Links two neighbouring tubes of a freezer's evaporator, so that refrigerant turns back through the fins.
- The two copper tubes are parallel, 50 mm apart, and end in the same plane. Take that plane as the datum.
- Each has a bore of 7.08 mm, open for at least 10 mm.
- The joints are torch-brazed before the coil goes into the freezer.
- The cabinet wall is about 77 mm beyond the datum.
- Pressure up to 25 bar; temperatures from -35 °C to the warmth of defrosting.
- Frost forms on it and melts several times a week.
- Three in each freezer, so 9,000 a year.

Brazing into copper tubes makes copper the natural choice: same metal, same expansion, and it bends soft. The piece is a U of 7 mm tube with a 0.6 mm wall.

Its legs enter the coil tubes by 8 mm. With 0.04 mm clearance all round, the braze is drawn in along the whole lap.

The 50 mm spacing sets the centre-line radius at 25 mm, which is 3.6 diameters and bends without flattening much. Each leg stays straight for 7 mm outside the joint before the curve starts, so the torch can reach round it and the curve doesn't foul the tube's end. The U reaches 35.5 mm beyond the datum, less than half of the room there.

At 25 bar the hoop stress is 2.5 MPa x 5.8 / (2 x 0.6) = 12 MPa, low even for soft copper.

The model, in FreeCAD:

```python
"""Return bend.

The brief's datum, the plane where the coil tubes end, is x = 228 here.
The tubes' axes lie at y = 0 and y = 50, and the U reaches toward +x.
"""

import math

import FreeCAD as App
import Part
from FreeCAD import Vector

BEND_D = 7
TUBE_PITCH = 50
TUBE_END = 228
SOCKET = 8  # lap of a brazed joint
WALL = 0.6

r = TUBE_PITCH / 2
x_start = TUBE_END - SOCKET
x_bend = 260 - r
k = r * math.sqrt(0.5)

# Centre line: two straight legs joined by two quarter bends
start = Vector(x_start, 0, 0)
p1 = Vector(x_bend, 0, 0)
p2 = Vector(260, r, 0)
p3 = Vector(x_bend, TUBE_PITCH, 0)
end = Vector(x_start, TUBE_PITCH, 0)
path = Part.Wire([
    Part.LineSegment(start, p1).toShape(),
    Part.Arc(p1, Vector(x_bend + k, r - k, 0), p2).toShape(),
    Part.Arc(p2, Vector(x_bend + k, r + k, 0), p3).toShape(),
    Part.LineSegment(p3, end).toShape(),
])


def bent(d):
    """Wire of diameter d, bent along the path."""
    profile = Part.Wire([Part.Circle(start, Vector(1, 0, 0), d / 2).toShape()])
    return path.makePipeShell([profile], True, False)


result = bent(BEND_D).cut(bent(BEND_D - 2 * WALL))
Part.show(result)
```
